This part closes the outboard side of a cleaning robot's left wheel gearbox, which swings on a pivot. Positions are (forward, up) from the pivot; depths run outboard from the gearbox's inner face, in mm.

- The case ends at depth 18.4. Its outline wraps circles of radius 7 at (0, 0), 13.2 at (8.5, 16), 11.5 at (−1.8, 22.2) and 16 at (−38.5, 11); wall 1.6.
- Gear pins, 2 in diameter, need end support at (−1.8, 22.2), (−9.9, 13.3) and (−21.9, 13.3). Gears end at depths 9.2, 12.7 and 17.7, pins at 18.6, 18.6 and 19.7. The last pin pushes sideways with up to 50 N. The axle's gear, 25 in diameter at (−38.5, 11), also ends at depth 17.7.
- Case bosses for 2.2 mm screws: (−15.5, 25.4), (−16, −0.3), (12.4, 9.4), faces at 16.4.
- A 4 mm pivot pin passes through, in a tube of the case that is 7 in diameter and ends at depth 18.4. A fixed wall stands at depth 20.7, but only within 4.3 forward and back of the pivot and up to 3.9 above it, and along the floor's slot, 7 or more below it.
- At (−27, 26), the arm must meet a stop and a switch at depths 21 to 27, with about 4 N.
- Hair and dust stay out. 100,000 yearly.

Most of this part is a lid, but it also locates three gear pins and limits the arm's drop. One ABS moulding does all of it. The plate is 1.6 mm thick, and a lip laps 1.2 mm into the case against hair, except round the axle and the pivot.

Studs reach in to within 0.2 mm of each gear and hold the pins in blind 2.04 mm holes with 0.1 mm of float at this end. The last pin nearly reaches the outer face. A 0.55 mm pad outside thickens the floor behind it to 0.75 mm. Its hole bears over about 1.4 mm, so 50 N gives 50 / (2 × 1.4) = 18 MPa, which ABS takes in a jam. A second pad round the pivot runs 0.15 mm from the fixed wall and limits side play.

A stub 7 mm long is both down stop and switch finger. The three screw heads are sunk, to stay clear of the wall.

The model, in FreeCAD:

```python
"""Left arm cover. x runs forward and y up from the pivot; z = 0 is the gearbox's inner face.
It is drawn as the right one, with depths along +z, and then mirrored: in the result they run along -z."""

import math
import FreeCAD as App
import Part
from FreeCAD import Vector

DRAFT = 0.6  # degrees, on the studs, the screw bosses and the stub
SLOPE = math.tan(math.radians(DRAFT))
THIN = 1.6  # walls of the case and of this cover
SMALL_CLEAR = 2.4
SMALL_SINK = 4.7
PINION, WHEEL = (12, 0.5, 0.3), (36, 0.5, -0.3)
SECOND_PINION, THIRD_WHEEL = (10, 0.6, 0.35), (30, 0.6, -0.35)
LAST_PINION, AXLE_GEAR = (12, 0.8, 0.3), (30, 0.8, -0.3)
WHEEL_W = 3
PINION_W = 4
LAST_PINION_W = 5.5
STAGE_STEP = 3.5  # from one gear's face to the next one's
FIRST_GEAR = 2.2  # depth of the first gear's face
PIN_HOLE = 2.04
PIN_BOSS_D = 4.4
PIN_FLOAT = 0.1
ARM_PIN_L = 17.8
ARM_PIN_STARTS = (0.8, 0.8, 1.9)
TYRE_R = 33
ARM_W = 20
ARM_SEAM = ARM_W - THIN
PIVOT_Z = 22
PIVOT_D = 4
AXLE = (-38.5, TYRE_R - PIVOT_Z)
WHEEL_MOTOR = (8.5, 16)
ARM_REAR_R, ARM_NOSE_R, ARM_MOTOR_R, GEAR_CASE_R = 16, 7, 13.2, 11.5
ARM_SCREWS, ARM_SCREW_SEAT = ((-15.5, 25.4), (-16, -0.3), (12.4, 9.4)), 18
STUB, STUB_D, STUB_L = (-27, 26), 4.4, 7  # down stop and switch finger


def polar(r, angle, about=(0, 0)):
    return about[0] + r * math.cos(math.radians(angle)), about[1] + r * math.sin(math.radians(angle))


def bearing(a, b):
    return math.degrees(math.atan2(b[1] - a[1], b[0] - a[0]))


def apex(a, b, leg):
    """The point left of a to b that lies one leg from both."""
    return polar(leg, bearing(a, b) + math.degrees(math.acos(math.dist(a, b) / 2 / leg)), a)


def centres(one, other):
    return (one[0] + other[0]) * one[1] / 2


def hull(circles, less=0):
    """The face inside a band laid round (centre, radius) circles, which are listed anticlockwise."""
    normals = [bearing(a, b) - math.degrees(math.acos((ra - rb) / math.dist(a, b))) for (a, ra), (b, rb) in zip(circles, [*circles[1:], circles[0]])]
    edges = []
    for k, (at, r) in enumerate(circles):
        start, (after, next_r) = normals[k - 1], circles[(k + 1) % len(circles)]
        sweep = (normals[k] - start) % 360
        arc = [Vector(*polar(r - less, start + part * sweep, at), 0) for part in (0, 0.5, 1)]
        edges.append(Part.Arc(*arc).toShape())
        edges.append(Part.LineSegment(arc[-1], Vector(*polar(next_r - less, normals[k], after), 0)).toShape())
    return Part.Face(Part.Wire(edges))


def prism(face, start, end):
    return face.translated(Vector(0, 0, start)).extrude(Vector(0, 0, end - start))


def cone(at, d0, d1, start, end):
    return Part.makeCone(d0 / 2, d1 / 2, abs(end - start), Vector(*at, start), Vector(0, 0, end - start))


def boss(at, d, start, end):
    """A drafted round, d across at its tip, the height end."""
    return cone(at, d + 2 * SLOPE * abs(end - start), d, start, end)


def rod(at, d, start, end):
    return Part.makeCylinder(d / 2, abs(end - start), Vector(*at, min(start, end)))


def bore(at, d, mouth, end, lead=0.3):
    """A hole with a lead-in chamfer at its mouth."""
    return cone(at, d + 2 * lead, d, mouth, mouth + lead).fuse(rod(at, d, mouth + lead, end))


def seat(at, d, mouth, end):
    """A hole for a pin: drafted from its mouth, and straight for the last 2.8, where it bears. A shallow one is straight throughout."""
    if end - mouth < 3.2:
        return bore(at, d, mouth, end, 0.2)
    wide = d + 3 * SLOPE * (end - mouth - 2.8)
    lead_in = cone(at, wide + 0.5, wide, mouth, mouth + 0.25)
    return lead_in.multiFuse([cone(at, wide, d, mouth + 0.25, end - 2.8), rod(at, d, end - 2.8, end)])


O = (0, 0)
STAGE = centres(PINION, WHEEL)
THIRD = polar(centres(AXLE_GEAR, LAST_PINION), 8, AXLE)
SECOND = polar(centres(THIRD_WHEEL, SECOND_PINION), 0, THIRD)
FIRST = apex(SECOND, WHEEL_MOTOR, STAGE)
ARM_GEARS = tuple((at, FIRST_GEAR + k * STAGE_STEP, width) for k, (at, width) in enumerate(((FIRST, PINION_W), (SECOND, PINION_W), (THIRD, LAST_PINION_W))))
ARM_PINS = tuple(zip(ARM_GEARS, ARM_PIN_STARTS))
ARM_HULL = ((O, ARM_NOSE_R), (WHEEL_MOTOR, ARM_MOTOR_R), (FIRST, GEAR_CASE_R), (AXLE, ARM_REAR_R))


def arm_cover_sinks():
    return [rod(at, SMALL_SINK, ARM_SCREW_SEAT, ARM_W) for at in ARM_SCREWS]


def make_right_arm_cover():
    cover = prism(hull(ARM_HULL), ARM_SEAM, ARM_W)
    cover = cover.makeChamfer(0.8, [e for e in cover.Edges if e.CenterOfMass.z > ARM_W - 0.01])
    # The lip laps the seam; studs take the gear pins' ends
    lip = prism(hull(ARM_HULL, THIN + 0.1), ARM_SEAM - 1.2, ARM_SEAM).cut(prism(hull(ARM_HULL, THIN + 1.1), 0, ARM_W))
    lip = lip.cut([rod(O, 12, 0, ARM_W), rod(AXLE, 2 * ARM_REAR_R - 2, 0, ARM_W)])
    cover = cover.multiFuse([lip, boss(STUB, STUB_D - 0.05, ARM_W - 1, ARM_W + STUB_L)]).removeSplitter()
    cover = cover.multiFuse([rod(at, 7, ARM_W - 1, ARM_W + 0.55) for at in (O, THIRD)]).removeSplitter()
    studs = [(at, face + WHEEL_W + width + 0.2, start + ARM_PIN_L + PIN_FLOAT) for (at, face, width), start in ARM_PINS]
    bosses = [boss(at, PIN_BOSS_D, ARM_SEAM + 1, end) for at, end, _ in studs]
    bosses += [boss(at, SMALL_SINK + 2.4, ARM_SEAM + 1, ARM_SCREW_SEAT - THIN) for at in ARM_SCREWS]
    cover = cover.multiFuse(bosses).removeSplitter()
    cover = cover.cut([seat(at, PIN_HOLE, end, floor) for at, end, floor in studs] + [rod(O, PIVOT_D + 0.15, ARM_SEAM, ARM_W + 1)])
    cover = cover.cut(arm_cover_sinks()).cut([rod(at, SMALL_CLEAR, 0, ARM_W) for at in ARM_SCREWS])
    return cover.removeSplitter()


result = make_right_arm_cover().mirror(Vector(0, 0, 0), Vector(0, 0, 1))
Part.show(result)
```
